Design the small gear on the servo motor that drives a robot's elbow. Distances run from the shoulder of the motor shaft toward its tip.

- The shaft is 22 mm in diameter and ends at 48 mm, with an M6 thread in its end. A 6 mm wide key stands 2.5 mm proud from 4 to 44 mm.
- The mating gear has 80 teeth of module 2, a 20° pressure angle and a face from 28 to 48 mm. The axes are 106 mm apart.
- Motor and pinion are withdrawn together through a 62 mm bore.
- Peak torque is 24 N m and speed 3,000 rpm, reversing often, in grease.
- Play in the mesh shows up as play in the arm, so it must be small.
- 300 a year.

A centre distance of 106 mm with module 2 leaves 26 teeth. The tip diameter is then 56 mm, which passes the 62 mm bore with 3 mm all round.

The teeth are 22 mm wide and overlap the mating face by 1 mm at each end, so small axial errors lose no contact. At 24 N m the tooth force is 24 / 0.026 = 920 N, or roughly 66 MPa in the tooth root. Quenched and tempered 42CrMo4 bears that without further hardening. I can therefore grind the bore first and hob the teeth last, with no heat to distort them. Each tooth is thinned by only 0.04 mm.

A 37 mm hub reaches back to the shaft's shoulder. The pinion stands 1 mm past the shaft's end, so a washer under the M6 screw clamps the pinion and not the shaft. The keyway is broached with 0.3 mm of room over the key.

The part in build123d (millimetres):

```python
"""J3 pinion."""

import math
from collections import namedtuple
from build123d import *

Gear = namedtuple("Gear", "module teeth z0 z1 backlash angle", defaults=(0.02, 20))  # backlash: in modules, off each tooth
Motor = namedtuple("Motor", "flange body corner plate length pilot pcd screw shaft reach key proud draw")
Z = Vector(0, 0, 1)


def polar(r, degrees):
    return r * math.cos(math.radians(degrees)), r * math.sin(math.radians(degrees))


def spaced(count, start=0):
    return [start + 360 * k / count for k in range(count)]


def both(size):
    return -size, size


ELBOW_MOTOR = Motor(flange=130, body=126, corner=35, plate=12, length=250, pilot=110, pcd=145, screw=8, shaft=22, reach=55, key=6, proud=2.5, draw=6)
MOTOR_COLLAR = 7
KEY_ROOM = 0.3
KEY = 5
KEY_WAY = 2.3
J3_PINION = Gear(2, 26, 0, 22)


def outline(points):
    """A face through corners (x, y) or (x, y, radius)."""
    corners, edges = [], []
    for before, corner, after in zip([points[-1], *points], points, [*points[1:], points[0]]):
        p = Vector(*corner[:2])
        if len(corner) == 2:
            corners.append((p, None, p))
            continue
        a, b = (Vector(*before[:2]) - p).normalized(), (Vector(*after[:2]) - p).normalized()
        half = math.acos(a.dot(b)) / 2
        leg = corner[2] / math.tan(half)
        corners.append((p + a * leg, p + (a + b).normalized() * (corner[2] / math.sin(half) - corner[2]), p + b * leg))
    for (start, middle, end), following in zip(corners, [*corners[1:], corners[0]]):
        if middle is not None:
            edges.append(Edge.make_three_point_arc(start, middle, end))
        edges.append(Edge.make_line(end, following[0]))
    return Face(Wire(edges))


def prism(plane, points, depth, mode=Mode.ADD):
    extrude(plane * outline(points), amount=depth, dir=plane.z_dir, mode=mode)


def spin(profile, plane=Plane.XY, mode=Mode.ADD):
    """A profile of (radius, height), revolved about the plane's normal."""
    revolve(plane.location * Plane.XZ.location * outline(profile), Axis(plane.origin, plane.z_dir), mode=mode)


def stepped(z0, outer, inner=(), edge=0.5):
    """The profile of a turned piece from z0: steps of (diameter, up to z) outside and inside, with every free edge chamfered."""
    def chain(steps, out):
        points, z = [], z0
        for k, (d, end) in enumerate(steps):
            for at, way, other in ((z, 1, k - 1), (end, -1, k + 1)):
                free = d and (not 0 <= other < len(steps) or out * (d - steps[other][0]) > 3 * edge)
                points += [(d / 2 - out * edge, at), (d / 2, at + way * edge)][::way] if free else [(d / 2, at)]
            z = end
        return points
    return chain(outer, 1) + (chain(inner, -1) if inner else [(0, z0), (0, outer[-1][1])])[::-1]


def keyway(bore_d, z0, z1, width=KEY, height=KEY_WAY):
    prism(Plane.XY.offset(z0), [(0, -width / 2), (bore_d / 2 + height, -width / 2), (bore_d / 2 + height, width / 2), (0, width / 2)], z1 - z0, Mode.SUBTRACT)


def half_tooth(gear, r):
    """Half the angle, in degrees, of an involute tooth at radius r."""
    pitch_r = gear.module * gear.teeth / 2
    involute = lambda radius: math.tan(a := math.acos(min(1, pitch_r * math.cos(math.radians(gear.angle)) / radius))) - a
    return math.degrees(gear.module * (math.pi / 2 - gear.backlash) / (2 * pitch_r) + involute(pitch_r) - involute(r))


def tip_d(gear):
    return gear.module * (gear.teeth + 2)


def flanks(gear, root, tip):
    """Three points on each flank, in turn round the wheel, with a tooth on +x."""
    radii = root, gear.module * gear.teeth / 2, tip
    return [[polar(r, a + side * half_tooth(gear, r)) for r in radii[::-side]] for a in spaced(gear.teeth) for side in both(1)]


def toothed(sides):
    return Wire([edge for side, following in zip(sides, [*sides[1:], sides[0]]) for edge in (Edge.make_three_point_arc(*side), Edge.make_line(side[2], following[0]))])


def hob(gear):
    """The tooth spaces of a spur gear or a spline."""
    root, tip = gear.module * (gear.teeth / 2 - 1.25), tip_d(gear) / 2 + 0.1
    extrude(Pos(0, 0, gear.z0) * Face(Wire.make_circle(tip + 2), [toothed(flanks(gear, root, tip))]), amount=gear.z1 - gear.z0, dir=Z, mode=Mode.SUBTRACT)


def pinion_profile(gear, motor):
    """z = 0 is the seat of the draw screw's washer; the hub ends on the motor shaft's shoulder."""
    hub, end = motor.shaft + 15, motor.reach + 1 - MOTOR_COLLAR
    outer = [(hub, gear.z0)] * (gear.z0 > 0) + [(tip_d(gear), gear.z1), (hub, end)]
    return stepped(min(gear.z0, 0), outer, [(motor.shaft + 7, 0)] * (gear.z0 < 0) + [(motor.shaft, end)])


gear = J3_PINION
motor = ELBOW_MOTOR

with BuildPart() as wheel:
    spin(pinion_profile(gear, motor))
    keyway(motor.shaft, 0, motor.reach, motor.key, motor.proud + KEY_ROOM)
    hob(gear)

result = wheel.part
```
